Body of a hand-held comparator gauge for steel shafts of 50 to 75 mm. x runs from the throat's middle, y up from the measuring axis.

- Two 10.8 mm shanks on one axis: a settable one in the left jaw, and a sliding one guided to x 90 in the right.
- A nut, 24 mm across, turns on the left shank between walls 8 mm apart, the outer at x -84.75. A cap clamps on the left end, x -90.75.
- Right end, x 101.75: M12 x 1 holder, 9 mm deep; 6.5 mm button tube at y -33.5.
- Lever pivot, M4, at (77, -13.5). Cover with a 52 mm spigot at (70, -33.5).
- Stop stem, 4.9 mm, at x 2.75; its face moves from y -39.5 to -25, its end from -71.5 to -57.
- M3 screws: one from the front at (2.75, -54) holds the stem; two from above, at x -87.75 and 70, key the shanks, with their heads seated at y 8.
- Rubber bellows on a 15 mm nose around the right shank, its bead in a groove at x 44.25. O-ring, 10.5 x 1.5 mm, under the holder's flange.
- Range plate, 19.5 x 17 mm, at (-60.5, -11), sunk 0.5 mm into the front.
- 10 N spreads the jaws; opening under 0.01 mm.
- Coolant; 5 °C drift.
- At most 0.9 kg.
- 1,500 a year.

The frame must expand like the steel it measures, which points to cast iron rather than aluminium. Solid at 16 mm, this outline of about 13,000 mm² would weigh 1.5 kg, so both sides are hollowed to a 4 mm web with rims around it. Sand casting suits 1,500 a year. It parts in the middle plane with 1.5° of draft, and has 2 mm of stock on both ends and under the cover.

Counted as a half ring of 75 mm radius and only 4 x 36 mm in section, it opens about 0.004 mm at 10 N.

The throat is 47 mm deep, to pass a 75 mm shaft with the stop beneath it. Both 10.8 mm bores are honed in line. The slot leaves a 6 mm lug at the left end for the cap to clamp against. In the cavity the lever lies on a raised shelf, and a 4 mm high window lets it reach the sliding shank. The cover's bore has an undercut for a snap-in O-ring. A 5 mm dowel hole and the cover's seat locate the casting for boring.

The part in FreeCAD (millimetres):

```python
"""Frame."""

import FreeCAD as App
import Part
from FreeCAD import Vector
from math import cos, degrees, radians, tan

THICK, WEB, WEB_Z = 16, 4, -0.25  # the web's rear face lies at WEB_Z
DRAFT, EDGE_R, LIP_R, CORNER_R, STOCK = 1.5, 1.2, 0.8, 2, 2
BARREL_D = 17
JAW = 92.5 / 2
LEFT, RIGHT = -JAW - 44.5, JAW + 55.5
THROAT, DEPTH, BACK_R, HEEL_R = 47, 104.5, 116, 32
THROAT_AT, BACK_AT = (0, JAW - THROAT), (0, BACK_R - DEPTH)
SLANT, KNEE_Y, STEP_X, GRIP_Y = 44, -20.5, -73.5, -53
BEVEL_W, BEVEL_ANGLE = 4, 20  # along the knee; its angle
RECESS_TOP, RECESS_R, RECESS_DRAFT, RECESS_FILLET = -27.5, 3, 10, 1.8
THROAT_RIM, BACK_RIM, COVER_RIM, GRIP_W = 5.5, 4, 4, 23.5
REAR_RIM, REAR_TOP = 4, -9
FLUTE_X, FLUTE_FIRST, FLUTE_PITCH, FLUTE_W, FLUTE_DEPTH, FLUTE_DRAFT = -70, 5, 4.5, 3.2, 1.1, 35
LUG, SLOT_W, SLOT_DEPTH = 6, 8, 14.5
SLOT_X = LEFT + LUG
NOSE_CAST_D, NOSE_D, NOSE_L = 15.9, 15, 4
BEAD_X = JAW - 2
BEAD_D = 13.4
BEAD_R = 2
PLATE_AT, PLATE_W, PLATE_H, PLATE_R = (-60.5, -11), 19.5, 17, 2
PLATE_SINK = 0.5
PLATE_GAP = 0.2
DATUM_AT, DATUM_D, DATUM_L = (PLATE_AT[0], -13), 5, 4.5  # under the plate; with the cover's seat it locates the frame for boring
BORE = 10.8
GAP = 75
TIP_L = 3.5
SPINDLE_X = -JAW + 1  # the seat of its tip
KEY_X = LEFT + LUG / 2
KEY_SEAT = 8
KEY_SEAT_D = 4.4
RING_D = 24
ANVIL_X = SPINDLE_X + GAP + 2 * TIP_L  # the seat of its tip
OVERTRAVEL = 2.5
ANVIL_L = 53.5
ANVIL_KEY_X = 70
HOLDER_M, HOLDER_PITCH, HOLDER_IN = 12, 1, RIGHT - ANVIL_X - ANVIL_L - OVERTRAVEL
HOLDER_TAPPED, HOLDER_DRILLED = HOLDER_IN + 1.5 * HOLDER_PITCH, HOLDER_IN + 3 * HOLDER_PITCH
GLAND_OUT = 13
GLAND_W = 2.15
COVER_AT = (70, -33.5)
COVER_D = 58
COVER_SEAT = THICK / 2 + 0.5
SEAT_D = 52
SEAT_L = 4.6
CAVITY_D = 51.5
SEAT_BORED = SEAT_L + 0.3
CATCH_TOP, CATCH_END, CATCH_ANGLE = 1.1, 3.4, 14  # the O-ring springs out into this undercut, whose slope draws the cover down
CATCH_D = SEAT_D + 2 * (CATCH_END - CATCH_TOP) * tan(radians(CATCH_ANGLE))
SEAT_LEAD, GLAND_LEAD, LEAD_ANGLE = 0.9, 0.5, 30  # lead-ins for the O-rings
SHELF_Z, SHELF_Y, FLOOR_Z, CAVITY_R = -1.5, -22, -4.5, 7
WINDOW_AT, WINDOW_D, WINDOW_W = (76, -16), 25, 4  # from the cavity into the anvil's bore
PIVOT_AT = (77, -13.5)
PIVOT_M = 4
TUBE_D = 6.5
BOOT_D = 10
STOP_X = 2.75
STOP_Y = -39.5
STOP_BORE = 5
STOP_L = 32
STOP_HOLE_Y = STOP_Y - STOP_L - 0.5
BOSS_W, BOSS_END, BOSS_TOP, STOP_SCREW_Y = 9.4, -75, THICK / 2 - 1, -54
SMALL_M = 3


def rod(d, z0, z1, on):
    """A cylinder on the plane's normal."""
    origin, normal = on
    return Part.makeCylinder(d / 2, abs(z1 - z0), origin + normal * min(z0, z1), normal)


def cone(d0, d1, z0, z1, on):
    """A cone on the plane's normal, d0 wide at z0 and d1 at z1."""
    origin, normal = on
    way = normal * (1 if z1 > z0 else -1)
    return Part.makeCone(d0 / 2, d1 / 2, abs(z1 - z0), origin + normal * z0, way)


def bore(d, z0, z1, on, point=False):
    """A hole from z0 to z1, which may end in the drill's point."""
    hole = rod(d, z0, z1, on)
    if point:
        tip = d / 2 * tan(radians(20))
        hole = hole.fuse(cone(d, 0, z1, z1 + (tip if z1 > z0 else -tip), on))
    return hole


def lead_in(d, z, depth, on):
    """A taper at the mouth of an O-ring's gland."""
    return cone(d, d + 2 * depth * tan(radians(LEAD_ANGLE)), z - depth, z, on)


def grip_line(inset, x):
    """The point at x on a line that runs inside the frame's slanted back."""
    return x, GRIP_Y + inset / cos(radians(SLANT)) - (x - STEP_X) * tan(radians(SLANT))


def level(x, y):
    """A plane of the frame whose normal points to the front."""
    return Vector(x, y, 0), Vector(0, 0, 1)


def across(y=0):
    """A plane of the frame whose normal runs along the measuring axis."""
    return Vector(0, y, 0), Vector(1, 0, 0)


def upright(x):
    """A plane of the frame whose normal points up."""
    return Vector(x, 0, 0), Vector(0, 1, 0)


def flat(points, z=0):
    """The face inside a polygon at height z."""
    return Part.Face(Part.makePolygon([Vector(x, y, z) for x, y in points + points[:1]]))


def underside(body):
    """The lowest face of a body."""
    return min(body.Faces, key=lambda face: face.CenterOfMass.z)


def posts(body):
    """The edges of a body that run along z."""
    return [edge for edge in body.Edges if edge.BoundBox.XLength + edge.BoundBox.YLength < 0.01]


def rounded(body, radius, corners=lambda v: True):
    """A flat body with those corners rounded."""
    return body.makeFillet(radius, [edge for edge in posts(body) if corners(edge.CenterOfMass)])


def sides(face):
    """The outline of a flat face, counterclockwise: the start, middle and end of each side."""
    edges = face.OuterWire.OrderedEdges
    loop = []
    for edge, after in zip(edges, edges[1:] + edges[:1]):
        first, last = edge.ParameterRange
        side = [edge.valueAt(u) for u in (first, (first + last) / 2, last)]
        if after.distToShape(Part.Vertex(side[2]))[0] > 1e-4:
            side.reverse()
        loop.append(side)
    for side, after in zip(loop, loop[1:] + loop[:1]):
        side[2] = after[0]
    if sum((a.cross(b) + b.cross(c)).z for a, b, c in loop) < 0:
        loop = [side[::-1] for side in reversed(loop)]
    return loop


def turn(side):
    """1 for a side that curves to the left, -1 to the right, 0 for a straight one."""
    start, middle, end = side
    bend = (middle - start).cross(end - middle).z
    if abs(bend) < 1e-4:
        return 0
    return 1 if bend > 0 else -1


def drawn(side):
    """The edge along a side."""
    start, middle, end = side
    return Part.Arc(start, middle, end).toShape() if turn(side) else Part.makeLine(start, end)


def inward(side, point):
    """The unit normal of a side at a point on it, into the outline."""
    if turn(side):
        normal = (drawn(side).Curve.Center - point) * turn(side)
    else:
        run = side[2] - side[0]
        normal = Vector(-run.y, run.x, 0)
    return normal.normalize()


def widened(loop, by):
    """An outline moved outwards, round its corners."""
    wide = []
    for side, after in zip(loop, loop[1:] + loop[:1]):
        corner = side[2]
        out, out_after = inward(side, corner) * -1, inward(after, corner) * -1
        between = (out + out_after).normalize()
        wide.append([point - inward(side, point) * by for point in side])
        wide.append([corner + way * by for way in (out, between, out_after)])
    return wide


def drafted(loop, height, taper):
    """A prism on an outline, whose walls lean inwards."""
    draw, rise = abs(height) * tan(radians(taper)), Vector(0, 0, height)
    ends = []
    for before, side in zip(loop[-1:] + loop[:-1], loop):
        lean = inward(before, side[0]) + inward(side, side[0])
        ends.append(side[0] + lean * (2 * draw / lean.dot(lean)) + rise)
    narrow = [
        [start, side[1] + inward(side, side[1]) * draw + rise, end]
        for start, side, end in zip(ends, loop, ends[1:] + ends[:1])
    ]
    faces = [Part.Face(Part.Wire([drawn(side) for side in outline])) for outline in (loop, narrow)]
    for side, far in zip(loop, narrow):
        if turn(side):
            arc = drawn(side)
            angle = degrees(arc.Length / arc.Curve.Radius)
            faces.append(Part.makeLine(side[0], far[0]).revolve(arc.Curve.Center, Vector(0, 0, turn(side)), angle))
        else:
            faces.append(Part.Face(Part.makePolygon([side[0], side[2], far[2], far[0], side[0]])))
    skin = Part.makeCompound(faces)
    skin.sewShape()
    # The faces themselves must point outwards: a fillet forgets that a whole solid was reversed
    faces = skin.Faces
    if skin.Volume < 0:
        for face in faces:
            face.reverse()
    return Part.makeSolid(Part.makeShell(faces))


def recess(floor, top, grip, throat):
    """What is hollowed out of the front down to floor, inside rims of those widths."""
    # The plan lies RECESS_R further in, and is widened by as much to round its corners
    grip, throat = grip + RECESS_R, throat + RECESS_R
    plan = (
        flat(
            [
                grip_line(grip, FLUTE_X), grip_line(grip, JAW), (RIGHT, -DEPTH), (RIGHT, COVER_AT[1]),
                COVER_AT, (0, 0), (FLUTE_X, 0),
            ],
            THICK / 2,
        )
        .extrude(Vector(0, 0, 1))
        .common(Part.makeBox(2 * DEPTH, 2 * DEPTH, 4 * THICK, Vector(FLUTE_X + RECESS_R, top - RECESS_R - 2 * DEPTH, -2 * THICK)))
        .common(rod(2 * (BACK_R - BACK_RIM - RECESS_R), -THICK, THICK, level(*BACK_AT)))
        .cut(rod(2 * (JAW + throat), -THICK, THICK, level(*THROAT_AT)))
        .cut(rod(COVER_D + 2 * (COVER_RIM + RECESS_R), -THICK, THICK, level(*COVER_AT)))
        .removeSplitter()
    )
    body = drafted(widened(sides(underside(plan)), RECESS_R), floor - THICK / 2, RECESS_DRAFT)
    return body.makeFillet(RECESS_FILLET, underside(body).Edges)


def make_casting():
    """The frame as poured, parted at z = 0, with stock on both ends and under the cover."""
    top, slope = BARREL_D / 2 + 3, tan(radians(SLANT))
    throat_arc = Part.Arc(
        Vector(-JAW, THROAT_AT[1], -THICK), Vector(0, -THROAT, -THICK), Vector(JAW, THROAT_AT[1], -THICK)
    ).toShape()
    throat_sides = Part.makePolygon([
        Vector(JAW, THROAT_AT[1], -THICK), Vector(JAW, JAW, -THICK),
        Vector(-JAW, JAW, -THICK), Vector(-JAW, THROAT_AT[1], -THICK),
    ])
    throat = Part.Face(Part.Wire([throat_arc] + throat_sides.Edges)).extrude(Vector(0, 0, 2 * THICK))
    outline = (
        flat([
            (LEFT - STOCK, top), (LEFT - STOCK, KNEE_Y + STOCK * slope), (STEP_X, KNEE_Y - (STEP_X - LEFT) * slope),
            grip_line(0, STEP_X), grip_line(0, 0), (RIGHT, -2 * DEPTH), (RIGHT, top),
        ])
        .extrude(Vector(0, 0, 1))
        .common(rod(2 * BACK_R, -THICK, THICK, level(*BACK_AT)))
        .cut(throat)
    )
    pad = COVER_AT[1] - BOOT_D / 2
    outline = (
        rounded(outline, HEEL_R, lambda v: v.x > JAW and v.y < KNEE_Y)
        .fuse(
            flat([(RIGHT - STOCK, pad - 2 * STOCK), (RIGHT + STOCK, pad), (RIGHT + STOCK, top), (RIGHT - STOCK, top)])
            .extrude(Vector(0, 0, 1))
        )
        .removeSplitter()
    )
    # The throat's arc runs smoothly into its sides
    outline = rounded(
        outline, CORNER_R,
        lambda v: (v.x < 0 or v.y > pad - 2 * STOCK) and abs(v.y - THROAT_AT[1]) > 1,
    )

    flutes = []
    for inset in (FLUTE_FIRST + k * FLUTE_PITCH for k in range(3)):
        low, high = inset - FLUTE_W / 2, inset + FLUTE_W / 2
        plan = flat([grip_line(high, FLUTE_X), grip_line(low, FLUTE_X), grip_line(low, 10), grip_line(high, 10)], THICK / 2)
        flute = drafted(sides(plan), -FLUTE_DEPTH, FLUTE_DRAFT)
        flutes.append(flute.makeFillet(EDGE_R, [edge for edge in underside(flute).Edges if edge.Length > GRIP_W]))

    run = STEP_X - LEFT
    bevel_y = KNEE_Y + BEVEL_W / cos(radians(SLANT))
    bevel = drafted(
        sides(flat([
            (LEFT - run, bevel_y + run * slope), (LEFT - run, bevel_y - 2 * run),
            (LEFT + run, bevel_y - 2 * run), (LEFT + run, bevel_y - run * slope),
        ], THICK / 2)),
        -BEVEL_W / 2, 90 - BEVEL_ANGLE,
    )

    barrel_arc = Part.Arc(
        Vector(-2 * RIGHT, 0, -BARREL_D / 2), Vector(-2 * RIGHT, BARREL_D / 2, 0), Vector(-2 * RIGHT, 0, BARREL_D / 2)
    ).toShape()
    barrel_sides = Part.makePolygon([
        Vector(-2 * RIGHT, 0, BARREL_D / 2), Vector(-2 * RIGHT, -2 * DEPTH, BARREL_D / 2),
        Vector(-2 * RIGHT, -2 * DEPTH, -BARREL_D / 2), Vector(-2 * RIGHT, 0, -BARREL_D / 2),
    ])
    barrel = Part.Face(Part.Wire([barrel_arc] + barrel_sides.Edges)).extrude(Vector(4 * RIGHT, 0, 0))

    boss_y, boss_r = -THROAT - 2, BOSS_W / 2
    straight = BOSS_TOP - boss_r
    a, b = Vector(STOP_X - boss_r, boss_y, straight), Vector(STOP_X + boss_r, boss_y, straight)
    c, d = Vector(STOP_X + boss_r, boss_y, -straight), Vector(STOP_X - boss_r, boss_y, -straight)
    boss = Part.Face(Part.Wire([
        Part.Arc(a, Vector(STOP_X, boss_y, BOSS_TOP), b).toShape(),
        Part.makeLine(b, c),
        Part.Arc(c, Vector(STOP_X, boss_y, -BOSS_TOP), d).toShape(),
        Part.makeLine(d, a),
    ])).extrude(Vector(0, BOSS_END - boss_y, 0))
    boss_tip = min(boss.Faces, key=lambda face: face.CenterOfMass.y)
    boss = (
        boss.makeFillet(BOSS_W / 2 - 0.3, boss_tip.Edges)
        .fuse(Part.makeBox(2 * BOSS_W, -BOSS_END - THROAT + 2, WEB, Vector(STOP_X - BOSS_W, BOSS_END - 4, WEB_Z)))
        .removeSplitter()
    )
    # Where the boss rises from the web
    foot = App.BoundBox(
        STOP_X - BOSS_W / 2 - 1, BOSS_END - 1, WEB_Z - 0.2,
        STOP_X + BOSS_W / 2 + 1, -THROAT, WEB_Z + WEB + 0.2,
    )
    boss = boss.makeFillet(CORNER_R, [edge for edge in boss.Edges if foot.isInside(edge.BoundBox)])

    casting = drafted(sides(underside(outline)), THICK / 2, DRAFT)
    front = max(casting.Faces, key=lambda face: face.CenterOfMass.z)
    casting = casting.makeFillet(EDGE_R, front.Edges).common(barrel).cut(bevel)
    casting = (
        casting.fuse(casting.mirror(Vector(0, 0, 0), Vector(0, 0, 1)))
        .removeSplitter()
        .cut(recess(WEB_Z + WEB, RECESS_TOP, GRIP_W, THROAT_RIM))
        .cut(recess(-WEB_Z, REAR_TOP, REAR_RIM, REAR_RIM).mirror(Vector(0, 0, 0), Vector(0, 0, 1)))
    )
    flanks = [face for face in casting.Faces if abs(face.CenterOfMass.z) > THICK / 2 - 0.01]
    lips = [
        edge for side in flanks for wire in side.Wires if not wire.isSame(side.OuterWire) for edge in wire.Edges
    ]
    casting = casting.makeFillet(LIP_R, lips)
    for flute in flutes:
        casting = casting.cut(flute)
    return (
        casting.fuse(boss)
        .removeSplitter()
        .fuse(rod(NOSE_CAST_D, JAW - NOSE_L, JAW + 1, across()))
        .fuse(cone(COVER_D + 0.2, COVER_D - 0.2, THICK / 2 - 1, COVER_SEAT + STOCK, level(*COVER_AT)))
        .removeSplitter()
    )


cover = level(*COVER_AT)
frame = make_casting().common(
    Part.makeBox(RIGHT - LEFT, 4 * DEPTH, THICK + COVER_SEAT, Vector(LEFT, -2 * DEPTH, -THICK))
)

# Cavity: the lever lies on a shelf, and reaches the anvil through a window
well = rod(CAVITY_D, FLOOR_Z, SHELF_Z, cover).cut(
    Part.makeBox(COVER_D, COVER_D, 2 * THICK, Vector(COVER_AT[0] - COVER_D / 2, SHELF_Y, -THICK))
)
well = rounded(well, CAVITY_R, lambda v: v.y > SHELF_Y - 0.01)
frame = (
    frame.cut(bore(SEAT_D, COVER_SEAT, COVER_SEAT - SEAT_BORED, cover))
    .cut(lead_in(SEAT_D, COVER_SEAT, SEAT_LEAD, cover))
    .cut(cone(CATCH_D, SEAT_D, COVER_SEAT - CATCH_END, COVER_SEAT - CATCH_TOP, cover))
    .cut(bore(CAVITY_D, COVER_SEAT, SHELF_Z, cover))
    .cut(well)
    .cut(bore(WINDOW_D, SHELF_Z, SHELF_Z + WINDOW_W, level(*WINDOW_AT)))
    .cut(bore(PIVOT_M, SHELF_Z, -THICK, level(*PIVOT_AT)))
    .cut(bore(TUBE_D, RIGHT, COVER_AT[0], across(COVER_AT[1])))
)

# The measuring axis
frame = (
    frame.cut(bore(BARREL_D, JAW - NOSE_L, BEAD_X, across()))
    .fuse(rod(NOSE_D, JAW - NOSE_L, BEAD_X, across()))
    .cut(bore(BORE, LEFT, RIGHT, across()))
    .cut(bore(HOLDER_M, RIGHT, RIGHT - HOLDER_TAPPED, across()))
    .cut(bore(HOLDER_M - HOLDER_PITCH, RIGHT, RIGHT - HOLDER_DRILLED, across()))
    .cut(bore(GLAND_OUT, RIGHT, RIGHT - GLAND_W, across()))
    .cut(lead_in(GLAND_OUT, RIGHT, GLAND_LEAD, across()))
    .cut(Part.makeTorus(BEAD_D / 2 + BEAD_R, BEAD_R - 0.02, Vector(BEAD_X, 0, 0), Vector(1, 0, 0)))
    .cut(bore(2 * BEAD_R, -THICK, THICK, level(BEAD_X, -BEAD_D / 2 - BEAD_R - 0.02)))  # the cutter's way past the throat
    .cut(Part.makeBox(SLOT_W, RING_D + 2, 2 * THICK, Vector(SLOT_X, -SLOT_DEPTH, -THICK)))
)
for x in (KEY_X, ANVIL_KEY_X):
    frame = frame.cut(bore(SMALL_M, 0, THICK, upright(x))).cut(bore(KEY_SEAT_D, KEY_SEAT, THICK, upright(x)))

# Work stop and range plate
plate_w, plate_h = PLATE_W + 2 * PLATE_GAP, PLATE_H + 2 * PLATE_GAP
plate = rounded(
    Part.makeBox(
        plate_w, plate_h, PLATE_SINK,
        Vector(PLATE_AT[0] - plate_w / 2, PLATE_AT[1] - plate_h / 2, THICK / 2 - PLATE_SINK),
    ),
    PLATE_R + PLATE_GAP,
)
frame = (
    frame.cut(bore(STOP_BORE, STOP_Y, STOP_HOLE_Y, upright(STOP_X), point=True))
    .cut(bore(SMALL_M, 0, THICK, level(STOP_X, STOP_SCREW_Y)))
    .cut(plate)
    .cut(bore(DATUM_D, THICK / 2, THICK / 2 - PLATE_SINK - DATUM_L, level(*DATUM_AT), point=True))
    .removeSplitter()
)

result = frame
Part.show(result)
```
